Between a cart's bearing housing and its welded seat there is a 2 mm gap for setting the axle square and level. The joint slopes at 45°, and an identical one on the housing's other side faces the opposite way. Measured along the slope from the point nearest the axle, the housing's machined foot runs from 62 mm uphill to 130 mm downhill, and the seat is 90 mm wide. Two M16 bolts cross the joint 103 mm downhill, 27 mm either side of mid-width, through 19 mm holes. The wheel presses this joint with 18 kN. Damp can creep in from the floor. Eight go into a cart, 480 a year.

The shim fills the gap and is the piece exchanged when an axle needs aligning. Adding 0.1 mm on both slopes lowers the axle by 0.14 mm. Adding it on one and removing it from the other shifts the axle 0.14 mm along the track.

Stainless 304 is used because rust in the joint would swell and upset that setting. The shim is laser-cut from 2 mm sheet.

It measures 187 × 90 mm: the full width of the seat, and the foot's length less 5 mm at the lower end. Less the holes, about 16,000 mm² carries the load, so 18 kN gives 1.1 MPa.

The two 19 mm holes match those in the seat and leave at least 8.5 mm to the edge. Corners of 3 mm radius spare the fitter's hands.

The model, in build123d:

```python
"""Shim."""

from build123d import *

BOX_W = 90
BOX_TOE = 130
BOX_CROWN = 62
SHIM_T = 2
BOLT_V, BOLT_Z, BOLT_HOLE = 103, 27, 19  # as wide as the seat's hole, which takes the pilot of a DIN 929 M16 weld nut


def outline(points, plane=Plane.XY):
    """A closed outline. A third number in a point rounds that corner."""
    with BuildSketch(plane) as sketch:
        with BuildLine():
            Polyline([p[:2] for p in points], close=True)
        make_face()
        for x, y, radius in (p for p in points if len(p) == 3):
            fillet(sketch.vertices().sort_by_distance((x, y, 0))[0], radius)
    return sketch.sketch


with BuildPart() as shim:
    with BuildSketch():
        add(outline([(x, y, 3) for x, y in ((5 - BOX_TOE, -BOX_W / 2), (BOX_CROWN, -BOX_W / 2), (BOX_CROWN, BOX_W / 2), (5 - BOX_TOE, BOX_W / 2))]))
        with Locations((-BOLT_V, BOLT_Z), (-BOLT_V, -BOLT_Z)):
            Circle(BOLT_HOLE / 2, mode=Mode.SUBTRACT)
    extrude(amount=SHIM_T)

result = shim.part
```
